Inside each side panel of an underwater vehicle, the main hull rests between two seats, one ahead of it and one behind; that makes four a year. Measured from the hull's axis and the panel's inner face, the cap's rim is 167 mm across and reaches 6 mm inward, followed by a 165 mm tube that must not carry load. The panel is 6 mm thick, with M4 threads for the seat at 100 mm radius, 45 degrees above and below the horizontal. At the same radius, other screws stand 1 mm proud at 18, 36 and 54 degrees up and down. Square bars pass below, their tops 95 mm under the axis. The hull weighs 64 N, and a hard set-down triples that. The place is wet.

The seat has to locate an anodised rim without scratching it, under 3 x 64 / 4 = 48 N. Solid printed PETG does that, and it prints flat on the face that meets the panel.

It is a 14 mm thick piece of ring with a 167.4 mm bore, which gives the rim 0.2 mm play all round and keeps the tube 1.2 mm clear. The bore wraps 60 degrees above and below the horizontal, so the seat carries the hull from below and also holds it when the vehicle is turned over. The ends are cut at 92 mm, 3 mm short of the bars.

The two fixing holes are counterbored 3.5 mm deep. That leaves 10.5 mm under the head, so an M4 x 16 screw fills the panel's thread and stays 0.5 mm inside its outer face. Six more 4.8 mm holes take the tips of the screws that come through the panel. A seventh, level with the hull's axis, has no screw to take and can be left out.

CAD program (CadQuery, mm):

```python
"""Hull saddle."""

import math
import cadquery as cq

GRIP = 10.5  # plastic under an M4 x 16 screw, whose tip then stays inside a panel
HULL_CAP_D = 167
SEAT_PLAY = 0.4
RING_R = 116
RING_SCREW_R = 100
RING_ANGLES = (18, 36, 54)
RING_HOLE = 4.8
SADDLE_T, SADDLE_HALF, SADDLE_ANGLE = 14, 92, 45
SADDLE_X = 40
SIDES = (-1, 1)


def polar(r, angle):
    return r * math.cos(math.radians(angle)), r * math.sin(math.radians(angle))


SADDLE_SCREWS = [polar(RING_SCREW_R, side * SADDLE_ANGLE) for side in SIDES]
RING_SCREWS = [polar(RING_SCREW_R, a) for a in sorted({side * a for side in SIDES for a in (0, *RING_ANGLES)})]

seat_r = (HULL_CAP_D + SEAT_PLAY) / 2
seat_y = math.sqrt(seat_r**2 - SADDLE_X**2)
rim_x = math.sqrt(RING_R**2 - SADDLE_HALF**2)

saddle = (
    cq.Workplane("XY")
    .moveTo(SADDLE_X, seat_y)
    .lineTo(SADDLE_X, SADDLE_HALF)
    .lineTo(rim_x, SADDLE_HALF)
    .threePointArc((RING_R, 0), (rim_x, -SADDLE_HALF))
    .lineTo(SADDLE_X, -SADDLE_HALF)
    .lineTo(SADDLE_X, -seat_y)
    .threePointArc((seat_r, 0), (SADDLE_X, seat_y))
    .close()
    .extrude(SADDLE_T)
    .edges("|Z")
    .fillet(3)
)
saddle = (
    saddle.faces(">Z")
    .workplane(origin=(0, 0, SADDLE_T))
    .pushPoints(RING_SCREWS)
    .hole(RING_HOLE)
    .faces(">Z")
    .workplane(origin=(0, 0, SADDLE_T))
    .pushPoints(SADDLE_SCREWS)
    .cboreHole(RING_HOLE, 8, SADDLE_T - GRIP)
)

result = saddle
```
